Inside a robot's wrist this shaft takes the drive past the torch cable, from a bevel gear to a ring gear on the tool flange. Along its axis from the wrist centre sit the bevel gear (bore 9.98 mm, hub 18 mm across, from 10 to 24 mm, warmed and slid onto a 10 mm journal, with an M4 set screw), needle rollers that run directly on the shaft at 10 mm diameter from 31 to 41 mm, two ball bearings 10 × 19 × 5 mm from 69 to 79 mm, and the ring gear of 78 teeth, module 0.8, from 82 to 92 mm with its axis 38 mm away. The flange peaks at 27 N m, the bearings must be held lengthwise, the shaft enters with its ball bearings through a 19 mm bore from the front, before the bevel gear is slipped on from inside, and 60 are needed a year.

At 38 mm centres the ring gear's mate has 17 teeth. That is only 15.2 mm across the tips, so I cut it in one piece with the shaft; a separate pinion would have almost no wall over a 10 mm bore.

The peak is 27 / 0.0312 = 865 N on 9 mm of engaged tooth, roughly 400 N/mm² at the root. Needles also run on the bare shaft. Both call for a hard skin over a tough core, so I use 16MnCr5, turned, hobbed and case-hardened, with the 10 mm journal ground last.

The teeth run from 81 to 91 mm, with an allowance of only 0.02 mm for play, since play here turns the torch. Behind them a neck of 11.5 mm, just under the tooth roots, makes the shoulder for the ball bearings at 79 mm. A 9.6 mm groove behind them takes a circlip. All the rest is 10 mm, so the bearings slide on from the rear end, which has a lead-in.

The bevel gear is held by its tight bore. At the peak the shaft carries 27 × 17 / 78 = 5.9 N m, or 1180 N at the journal's surface, while the set screw can't bite into the hard skin and, pressed on with some 2.5 kN, holds only 2 × 0.15 × 2500 = 750 N by friction. The 0.02 mm of interference presses the hub on with 210000 × 0.02 / (2 × 10) × (1 − 10² / 18²) = 145 N/mm², which over 14 mm, or 440 mm², holds 0.12 × 145 × 440 = 7700 N. A gear with a plain 10 mm bore would slip, and must be set in retaining compound over its full 14 mm: 440 mm² at a cautious 10 N/mm² hold 4400 N.

The part in build123d (millimetres):

```python
"""Side shaft."""

import math
from collections import namedtuple
from build123d import *

Z = Vector(0, 0, 1)
CUT = Mode.SUBTRACT
LEAD_IN = 0.5
BACKLASH = 0.12
Circlip = namedtuple("Circlip", "shaft t groove slot wide lug lug_w hole gap")
SHAFT_CLIP = Circlip(10, 1, 9.6, 1.1, 1.8, 3.3, 3, 1.5, 2.4)
Ring = namedtuple("Ring", "bore d w")
PINION_BEARING = Ring(10, 19, 5)
Bevel = namedtuple("Bevel", "teeth mate toe back screw_z")
BEVEL_WHEEL = Bevel(24, 16, 10, 24, 20)
J6_MODULE = 0.8
J6_TEETH = (17, 78)
J6_BACKLASH = 0.02
J6_PINION_X = (81, 91)
PINION_BEARINGS_X = (69, 74)


def normal(place):
    return Plane(place).z_dir


def outline(corners):
    """A face through corners (u, v) or (u, v, radius)."""
    points, ends, edges = [Vector(c[0], c[1]) for c in corners], [], []
    for k, corner in enumerate(corners):
        at = points[k]
        back, on = (points[k - 1] - at).normalized(), (points[(k + 1) % len(points)] - at).normalized()
        radius, half = corner[2] if len(corner) > 2 else 0, math.radians(back.get_angle(on)) / 2
        reach = radius / math.tan(half)
        ends.append((at + back * reach, at + (back + on).normalized() * radius * (1 / math.sin(half) - 1) if radius else at, at + on * reach))
    for (start, middle, end), (following, *_) in zip(ends, ends[1:] + ends[:1]):
        if start != end:
            edges.append(Edge.make_three_point_arc(start, middle, end))
        if end != following:
            edges.append(Edge.make_line(end, following))
    return Face(Wire(edges))


def oblong(w, h, r=0, at=(0, 0)):
    return [(at[0] + u * w / 2, at[1] + v * h / 2, r) for u, v in ((-1, -1), (1, -1), (1, 1), (-1, 1))]


def rod(d, start, end, place=Location()):
    return Solid.make_cylinder(d / 2, abs(end - start), Plane(place * Pos(0, 0, min(start, end))))


def rounds(steps, place=Location(), mode=Mode.ADD):
    """Steps (diameter, from, to) along the place's z."""
    for step in steps:
        add(rod(*step, place), mode=mode)


def turned(profile, place=Location(), mode=Mode.ADD):
    """Corners (radius, along) turned about the place's z."""
    revolve(place * (Plane.XZ * outline(profile)), Axis(place.position, normal(place)), mode=mode)


def lead_in(part, *edges):
    """Chamfers the round edges (diameter, z)."""
    chamfer([e for e in part.edges().filter_by(GeomType.CIRCLE) if any(abs(2 * e.radius - d) < 0.1 and (e.arc_center - Z * z).length < 0.01 for d, z in edges)], LEAD_IN)


def clip_groove(clip, end):
    turned(oblong(clip.shaft, clip.slot, 0, ((clip.groove + clip.shaft) / 2, end - clip.slot / 2)), mode=CUT)


def flank(module, teeth, backlash):
    """Radii and half angles up the flank of a 20 degree involute tooth."""
    pitch, base = module * teeth / 2, module * teeth / 2 * math.cos(math.radians(20))
    involute = lambda r: math.tan(a := math.acos(min(base / r, 1))) - a
    root, tip = pitch - 1.25 * module, pitch + module
    low = max(base, root + 0.25 * module)
    radii = [root, low, (2 * low + pitch) / 3, pitch, (pitch + tip) / 2, tip]
    return [(r, (math.pi * module / 2 - backlash) / (2 * pitch) + involute(pitch) - involute(r)) for r in radii]


def spur(module, teeth, start, end, backlash=BACKLASH):
    side, edges = flank(module, teeth, backlash), []
    at = lambda r, a: Vector(r * math.cos(a), r * math.sin(a), start)
    for k in range(teeth):
        middle = math.tau * k / teeth
        up, down = ([at(r, middle + s * a) for r, a in side] for s in (-1, 1))
        for p in (up, down):
            edges += [Edge.make_line(*p[:2]), Edge.make_three_point_arc(*p[1:4]), Edge.make_three_point_arc(*p[3:])]
        edges += [Edge.make_line(up[-1], down[-1]), Edge.make_line(down[0], at(side[0][0], middle + math.tau / teeth - side[0][1]))]
    extrude(Face(Wire.combine(edges)[0]), amount=end - start, dir=Z)


def side_shaft_blank():
    """Along z from the wrist centre, up to its pinion."""
    shoulder = PINION_BEARINGS_X[1] + PINION_BEARING.w
    with BuildPart() as blank:
        rounds([(PINION_BEARING.bore, BEVEL_WHEEL.toe, shoulder), (PINION_BEARING.bore + 1.5, shoulder, J6_PINION_X[0])])
        lead_in(blank, (PINION_BEARING.bore, BEVEL_WHEEL.toe))
    return blank.part


with BuildPart() as shaft:
    add(side_shaft_blank())
    spur(J6_MODULE, J6_TEETH[0], *J6_PINION_X, J6_BACKLASH)
    clip_groove(SHAFT_CLIP, PINION_BEARINGS_X[0])

result = shaft.part
```
